We need the front end of an 80 mm servo motor: it bolts to the machine and carries the main bearing. Datum is the mounting face, z into the motor.

- Machine: 80 mm square flange, 70 H7 hole, four M6 on a 90 mm circle at 45°.
- Bearing 20 × 42 × 12 from z 1, fixed both ways; behind it a 0.3 shim and a DIN 472 circlip, 1.75 thick.
- Shaft circlip, 27 across its lugs, turning at z −0.2 to 1. Optional lip seal 20 × 30 × 5 in front of it. Hubs seat at z −8.5.
- Housing: joint at z 16.5, bore 75, 1.5 mm O-ring cord; dowel 2.5 × 6 at (37.3, 17), half in each part.
- Four M4 screws from behind at (±22.5, ±35.5), tips at z 6.7.
- Winding ends reach z 16.6, out to radius 34.4.

Loads: 488 N across and 120 N along at the bearing, 7.1 N m. IP65, at the shaft only with the lip seal fitted; 95 °C. 10,000 a year.

Bearing, pilot and housing spigot must run true to each other, while the rest only has to be stiff. That suits a die casting in A380, turned on its seats from both sides. The die parts at the back of the 8 mm flange, and all walls are drafted along the axis.

The bearing stops on a shoulder at z 1 and is held by a circlip groove of 44.5 mm. In front, a 30 mm bore 5.3 deep takes the lip seal. Its floor narrows to 28.6, which keeps the seal off the turning circlip and clears the lugs by 0.8. The boss ends at z −7, so a hub turns free by 1.5.

From the back a ring pocket clears the winding's ends. It goes deeper than they need, to save metal, and leaves a 4.5 mm floor. Eight ribs tie the bearing hub to the spigot. The spigot's groove leaves the cord 1.2 mm, a fifth of squeeze. M4 threads 11 deep give the screws 9.8 of hold. Blind cored holes in the side lobes even out the walls.

The model, in CadQuery:

```python
"""Front shield."""

import math
import cadquery as cq

FRAME = 80
LOBE, LOBE_R, CHANNEL_R = 52.6, 3.5, 5.5  # width of each flat side, its edges, and the corner channels, which leave 11 clear round each mounting bolt
FRONT_L = 16.5
STOCK = 0.5  # on the machined faces of castings
DRAFT_OUT, DRAFT_IN = 1.7, 3  # degrees, on the castings' outer and inner walls
LEAD_IN = 0.5
SLIP, H7 = 0.04, 0.02  # comes off each spigot, and off the pilot
FLANGE_T, FLANGE_CORNER_D, FLANGE_EDGE = 8, 105, 0.5
BOLT_CIRCLE, BOLT_HOLE = 90, 6.6
PILOT_D, PILOT_H, RELIEF_L, RELIEF_DEPTH = 70, 3, 1, 0.2
BOSS_D, BOSS_H, SEAL_BORE = 34, 7, 30  # seat of the optional lip seal, DIN 3760 20 x 30 x 5
SEAL_DEPTH, SEAL_STOP_D = 5.3, 28.6  # its shoulder keeps the seal off the shaft's circlip
CORNERS = [(1, 1), (-1, 1), (-1, -1), (1, -1)]
TIE_X = 22.5
TIE_Y = 35.5
TIE_HOLE = 4.5
TIES = [(i * TIE_X, j * TIE_Y) for i, j in CORNERS]
TIE_THREAD_L = 11
VOIDS = [(y, x) for x, y in TIES]  # they even out the walls of the side lobes
DOWEL = (37.3, 17)
DOWEL_D = 2.5
DOWEL_DEPTH = 4
DOWEL_PRESS = 0.02
TAP_DRILL = {2: 1.6, 2.5: 2.05, 3: 2.5, 4: 3.3, 5: 4.2}
PITCH = {2: 0.4, 2.5: 0.45, 3: 0.5, 4: 0.7, 5: 0.8}
FRONT_SPIGOT_D = 75
SPIGOT_L, SPIGOT_WALL = 4.5, 2.5
GLAND_W = 2
GLAND_DEPTH = 1.2
GLAND_LAND = 1
FRONT_BEARING, FRONT_BEARING_AT = (20, 42, 12, 27), 1  # 6004, fixed both ways
BORE_CLIP = dict(t=1.75, groove=44.5, slot=1.85, lug=5.9, back=4.1, hole=2.5, gap=7.1)  # DIN 472
FRONT_SHIM_T = 0.3
CLIP_GROOVE_AT = FRONT_BEARING_AT + FRONT_BEARING[2] + FRONT_SHIM_T + BORE_CLIP["t"] - BORE_CLIP["slot"]
HUB_WALL, RIB_T, RIB_ROOT_R = 3, 2.4, 0.6
FRONT_FLOOR, FRONT_HUB_END, FRONT_RIB_END = 1.5, 16.8, 13


def lean(height, degrees):
    return height * math.tan(math.radians(degrees))


def polar(radius, degrees):
    return radius * math.cos(math.radians(degrees)), radius * math.sin(math.radians(degrees))


BOLTS = [polar(BOLT_CIRCLE / 2, 45 + 90 * k) for k in range(4)]


def turned(*corners):
    """A section revolved about Z, through (radius, z) or (radius, z, fillet)."""
    section = cq.Sketch().polygon([c[:2] for c in corners + corners[:1]])
    for r, z, size in (c for c in corners if len(c) == 3):
        section = section.vertices(cq.selectors.NearestToPointSelector((r, z, 0))).fillet(size).reset()
    return cq.Workplane("XZ").placeSketch(section).revolve(360, (0, 0, 0), (0, 1, 0))


def body_section(inset=0):
    """Four flat lobes, with a channel at each corner for the mounting bolts and their key."""
    width, notch, inner = FRAME - 2 * inset, FRAME - LOBE, LOBE / 2 + 0.1
    return (
        cq.Sketch()
        .rect(width, width)
        .vertices()
        .rect(notch, notch, mode="s")
        .reset()
        .vertices(cq.selectors.BoxSelector((-inner, -inner, -1), (inner, inner, 1)))
        .fillet(CHANNEL_R + inset)
        .reset()
        .vertices("<X or >X or <Y or >Y")
        .fillet(LOBE_R - inset)
        .reset()
    )


def spigot_line(d, root, way):
    """The turned outside of a spigot, from its root to its tip, with the O-ring's groove."""
    r, floor = (d - SLIP) / 2, d / 2 - GLAND_DEPTH
    line = [(r, 0), (r, GLAND_LAND), (floor, GLAND_LAND), (floor, GLAND_LAND + GLAND_W), (r, GLAND_LAND + GLAND_W), (r, SPIGOT_L - LEAD_IN), (r - LEAD_IN, SPIGOT_L)]
    return [(radius, root + way * z) for radius, z in line]


def tapped_hole(d, thread_l):
    """A blind tapped hole from z = 0 down: the thread at its major diameter, the tap drill two pitches deeper."""
    r, depth = TAP_DRILL[d] / 2, thread_l + 2 * PITCH[d]
    return turned((0, 0), (d / 2, 0), (d / 2, -thread_l), (r, -thread_l), (r, -depth), (0, -depth - lean(r, 20)))


def drilled_hole(d, depth):
    return turned((0, 0), (d / 2, 0), (d / 2, -depth), (0, -depth - lean(d / 2, 20)))


def front_casting():
    """Parted at the back of the flange; its ribbed pocket takes the winding's ends."""
    tip, face = FRONT_L + SPIGOT_L + STOCK, FRONT_L + STOCK
    wall, hub = FRONT_SPIGOT_D / 2 - SPIGOT_WALL, FRONT_BEARING[1] / 2 + HUB_WALL
    seat, seal, spigot, pilot, boss = FRONT_BEARING[1] / 2 - STOCK, SEAL_BORE / 2 - STOCK, FRONT_SPIGOT_D / 2 + STOCK, PILOT_D / 2 + STOCK, BOSS_D / 2 + STOCK
    nose, shoulder, hub_end = -BOSS_H - STOCK, FRONT_BEARING_AT + STOCK, FRONT_HUB_END + STOCK
    stop, step = SEAL_STOP_D / 2 - STOCK, nose + SEAL_DEPTH

    flange_h, corner_r = FLANGE_T + STOCK, FLANGE_CORNER_D / 2
    corners = cq.Solid.makeCone(corner_r - lean(flange_h, DRAFT_OUT), corner_r, flange_h, cq.Vector(0, 0, -STOCK))
    flange = (
        cq.Workplane("XY", origin=(0, 0, FLANGE_T))
        .rect(FRAME, FRAME)
        .extrude(-flange_h, taper=DRAFT_OUT)
        .intersect(cq.Workplane(obj=corners))
        .faces("<Z")
        .edges()
        .chamfer(FLANGE_EDGE + STOCK)
    )

    body_h = face - FLANGE_T
    body = (
        cq.Workplane("XY", origin=(0, 0, FLANGE_T))
        .placeSketch(body_section(), body_section(lean(body_h, DRAFT_OUT)).moved(cq.Location((0, 0, body_h))))
        .loft(ruled=True)
    )

    outside = turned((0, nose), (boss, nose), (boss + 0.2, -PILOT_H - STOCK), (pilot, -PILOT_H - STOCK), (pilot + 0.2, -STOCK), (spigot + 0.2, face), (spigot, tip), (0, tip))
    inside = turned((0, nose), (seal, nose), (seal - lean(SEAL_DEPTH, DRAFT_IN), step), (stop, step), (stop - lean(shoulder - step, DRAFT_IN), shoulder),
                    (seat - lean(hub_end - shoulder, DRAFT_IN), shoulder), (seat, hub_end), (hub, hub_end),
                    (hub + lean(hub_end - FRONT_FLOOR, DRAFT_OUT), FRONT_FLOOR, 1.5), (wall - lean(tip - FRONT_FLOOR, DRAFT_IN), FRONT_FLOOR, 3), (wall, tip), (0, tip))

    ribs = (
        cq.Workplane("XY", origin=(0, 0, FRONT_FLOOR - 1))
        .polarArray((hub + wall) / 2, 22.5, 360, 8)
        .rect(wall - hub + 2, RIB_T + 0.8)
        .extrude(FRONT_RIB_END - FRONT_FLOOR + 1, taper=2)
    )

    def rib_root(edge):
        """Whether a rib meets the pocket's floor or walls along this edge."""
        c = edge.Center()
        r = math.hypot(c.x, c.y)
        aside = r * math.sin(math.radians(math.degrees(math.atan2(c.y, c.x)) % 45 - 22.5))
        on_rib = hub - 0.5 < r < wall + 0.5 and abs(aside) < RIB_T and FRONT_FLOOR - 0.1 < c.z < FRONT_RIB_END + 0.1
        rib_top = edge.geomType() == "LINE" and c.z > FRONT_RIB_END - 0.1
        return on_rib and not rib_top

    casting = flange.union(body).union(outside).cut(inside).union(ribs)
    casting = casting.edges().filter(rib_root).fillet(RIB_ROOT_R)

    void_l = FRONT_L - 2.5
    for x, y in VOIDS:
        void = cq.Solid.makeCone(TIE_HOLE / 2 - 0.4, TIE_HOLE / 2 + 0.3, void_l, cq.Vector(x, y, face - void_l))
        casting = casting.cut(cq.Workplane(obj=void))
    return casting


def pilot_line():
    """The turned outside of seal boss and pilot, with the relief at the pilot's root."""
    boss, pilot = BOSS_D / 2, (PILOT_D - H7) / 2
    return [(boss - 0.3, -BOSS_H), (boss, 0.3 - BOSS_H), (boss, -PILOT_H), (pilot - LEAD_IN, -PILOT_H), (pilot, LEAD_IN - PILOT_H), (pilot, -RELIEF_L), (pilot - RELIEF_DEPTH, -RELIEF_L / 2), (pilot - RELIEF_DEPTH, 0)]


far, tip, groove, step = FLANGE_CORNER_D, FRONT_L + SPIGOT_L, CLIP_GROOVE_AT, SEAL_DEPTH - BOSS_H
seat, seal, stop, clip = FRONT_BEARING[1] / 2, SEAL_BORE / 2, SEAL_STOP_D / 2, BORE_CLIP["groove"] / 2
pocket = (seat + FRONT_SPIGOT_D / 2) / 2
turnings = turned((far, 0), *pilot_line()[::-1], (seal + LEAD_IN, -BOSS_H), (seal, LEAD_IN - BOSS_H), (seal, step), (stop, step), (stop, FRONT_BEARING_AT),
                  (seat, FRONT_BEARING_AT), (seat, groove), (clip, groove), (clip, groove + BORE_CLIP["slot"]), (seat, groove + BORE_CLIP["slot"]),
                  (seat, FRONT_HUB_END - LEAD_IN), (seat + LEAD_IN, FRONT_HUB_END), (pocket, FRONT_HUB_END), (pocket, tip), *spigot_line(FRONT_SPIGOT_D, FRONT_L, 1)[::-1],
                  (far, FRONT_L), (far, far), (0, far), (0, -far), (far, -far))

shield = front_casting().cut(turnings)
shield = shield.cut(cq.Workplane("XY").pushPoints(BOLTS).circle(BOLT_HOLE / 2).extrude(FLANGE_T))
for x, y in TIES:
    shield = shield.cut(tapped_hole(4, TIE_THREAD_L).translate((x, y, FRONT_L)))
shield = shield.cut(drilled_hole(DOWEL_D - DOWEL_PRESS, DOWEL_DEPTH).translate((*DOWEL, FRONT_L)))

result = shield
```
